In a two-stage helical gearbox for a robot's wheel, the second shaft takes torque from a keyed gear and passes it on at 6:1.

Measure from the inner face of the first bearing. Two bearings, 15 × 32 × 9, carry the shaft; the second one's inner face is at 44.5 mm. The incoming gear has a 17 mm bore, is 14 mm wide and centred at 10 mm, with a 5 × 5 × 12 key; it has 72 teeth of module 1, helix 15° left-handed. The gear to be driven has 102 teeth of module 1.25, helix 15° right-handed, is 20 mm wide and centred at 30 mm. The shafts are 77.0 mm apart.

Peak torque is 15.2 N m in both directions, at 334 rpm in normal driving. Grease for life. Make twenty a year.

The ratio and centre distance fix a pinion of 17 teeth, only 24.5 mm across its tips. It would leave little metal round a bore, so I cut it on the shaft. The shaft is turned and hobbed from 16MnCr5, case-hardened, and ground on its seats.

The pinion is 26 mm wide, 3 more than its partner on each side, so small axial errors don't shorten the contact. It is left-handed like the incoming gear, so their thrusts oppose: 370 - 109 = 261 N is left for the bearings.

The tooth force is 15.2/0.011 = 1,380 N, or 1,480 with its radial part. Between the bearings it bends the shaft with 18 N m, and the incoming gear adds 2: 35 MPa on an 18 mm section. The gear's seat is 17.03 mm for a light press and ends at the pinion's face, which is the gear's stop. The bearing seats are 15.01 mm.

The part in build123d (millimetres):

```python
"""Middle shaft. z runs along it; the first bearing's inner face lies at z = 20."""

import math
from build123d import *

SIDES = (-1, 1)
HELIX, PRESSURE_ANGLE, BACKLASH = 15, 20, 0.08
FIRST = dict(module=1, pinion=18, wheel=72, middle=30, pinion_w=16, wheel_w=14)
SECOND = dict(module=1.25, pinion=17, wheel=102, middle=50, pinion_w=26, wheel_w=20)
CASE_FLOOR = 20
CASE_H = 64
GASKET_T = 0.5
COVER_Z = CASE_H + GASKET_T
BEARINGS = {"6001": (12, 28, 8), "6002": (15, 32, 9), "6004": (20, 42, 12), "6205": (25, 52, 15)}
SEAL_RING = (25, 30, 17)  # a needle bearing's hardened inner ring: the output seal runs on it, and the hub is clamped against it
KEYS = {"input": (3, 3, 10, 1.8, 1.4), "middle": (5, 5, 12, 3, 2.3), "output": (8, 7, 20, 4, 3.3), "hub": (8, 7, 25, 4, 3.3)}  # DIN 6885: b, h, l, depth in shaft and hub
COUPLING_SEAT, MIDDLE_SEAT, OUTPUT_SEAT, HUB_SEAT = 10, 17, 26, 25
PRESS = 0.03
K5 = 0.01
LEAD = 0.5  # lead-in of bores and seats
INPUT_END = -15
SEAL_RING_Z = COVER_Z + BEARINGS["6205"][2]
HUB_Z = SEAL_RING_Z + SEAL_RING[2]


def polar(r, degrees, about=(0, 0)):
    return about[0] + r * math.cos(math.radians(degrees)), about[1] + r * math.sin(math.radians(degrees))


def turned(profile):
    """A solid of revolution about z from its (radius, z) corners."""
    return Solid.revolve(Face(Wire.make_polygon([(r, 0, z) for r, z in profile])), 360, Axis.Z)


def pitch_radius(stage, gear):
    return stage["module"] * stage[gear] / 2 / math.cos(math.radians(HELIX))


def gear_span(stage, gear):
    return stage["middle"] - stage[gear + "_w"] / 2, stage["middle"] + stage[gear + "_w"] / 2


def teeth(stage, gear, hand):
    """Helical involute teeth; one is centred on +x at the middle of the face. hand is 1 for a right hand."""
    module, count, r = stage["module"], stage[gear], pitch_radius(stage, gear)
    alpha = math.atan(math.tan(math.radians(PRESSURE_ANGLE)) / math.cos(math.radians(HELIX)))
    base, root, tip = r * math.cos(alpha), r - 1.25 * module, r + module

    def half_tooth(radius):
        a = math.acos(min(base / radius, 1))
        return math.degrees(math.pi / 2 / count - BACKLASH / 2 / r + math.tan(alpha) - alpha - math.tan(a) + a)

    z0, z1 = gear_span(stage, gear)
    twist = hand * math.degrees((z1 - z0) * math.tan(math.radians(HELIX)) / r)
    edges = []
    for k in range(count):
        at, step = 360 * k / count - twist / 2, 360 / count
        flanks = [[polar(radius, at + way * half_tooth(radius)) for radius in (root, r - module / 4, tip)] for way in SIDES]
        edges += [Edge.make_three_point_arc(*flanks[0]), Edge.make_line(flanks[0][2], flanks[1][2]), Edge.make_three_point_arc(*flanks[1][::-1]),
                  Edge.make_line(flanks[1][0], polar(root, at + step - half_tooth(root)))]
    return Solid.extrude_linear_with_rotation(Pos(0, 0, z0) * Face(Wire(edges)), (0, 0, z0), (0, 0, z1 - z0), twist)


def stepped(steps, lead=LEAD):
    """The (radius, z) corners of a shaft from its (diameter, from, to) steps, with a lead-in on both ends. A gap between two steps is a cone."""
    corners = list(dict.fromkeys((d / 2, z) for d, z0, z1 in steps for z in (z0, z1)))
    (r0, z0), (r1, z1) = corners[0], corners[-1]
    return [(0, z0), (r0 - lead, z0), (r0, z0 + lead), *corners[1:-1], (r1, z1 - lead), (r1 - lead, z1), (0, z1)]


MIDDLE_STEPS = [(15 + K5, CASE_FLOOR - BEARINGS["6002"][2], CASE_FLOOR), (MIDDLE_SEAT + PRESS, CASE_FLOOR, gear_span(SECOND, "pinion")[0]),
                (18, gear_span(SECOND, "pinion")[0], COVER_Z), (15 + K5, COVER_Z, COVER_Z + BEARINGS["6002"][2])]
KEY_AT = {"input": (COUPLING_SEAT, INPUT_END + 6.5), "middle": (MIDDLE_SEAT, FIRST["middle"] - 0.5), "output": (OUTPUT_SEAT, SECOND["middle"] - 1), "hub": (HUB_SEAT, HUB_Z + 14)}  # shaft and middle


def key_plane(name):
    """The floor of a keyway, which opens toward +x."""
    d, z = KEY_AT[name]
    return Plane((d / 2 - KEYS[name][3], 0, z), x_dir=(0, 0, 1), z_dir=(1, 0, 0))


def key_shape(name, height=None):
    b, h, length = KEYS[name][:3]
    with BuildPart(mode=Mode.PRIVATE) as key:
        with BuildSketch():
            SlotOverall(length, b)
        extrude(amount=height or h)
    return key.part


with BuildPart() as shaft:
    add(turned(stepped(MIDDLE_STEPS)))
    add(key_plane("middle") * key_shape("middle"), mode=Mode.SUBTRACT)
    add(teeth(SECOND, "pinion", -1))

result = shaft.part
```
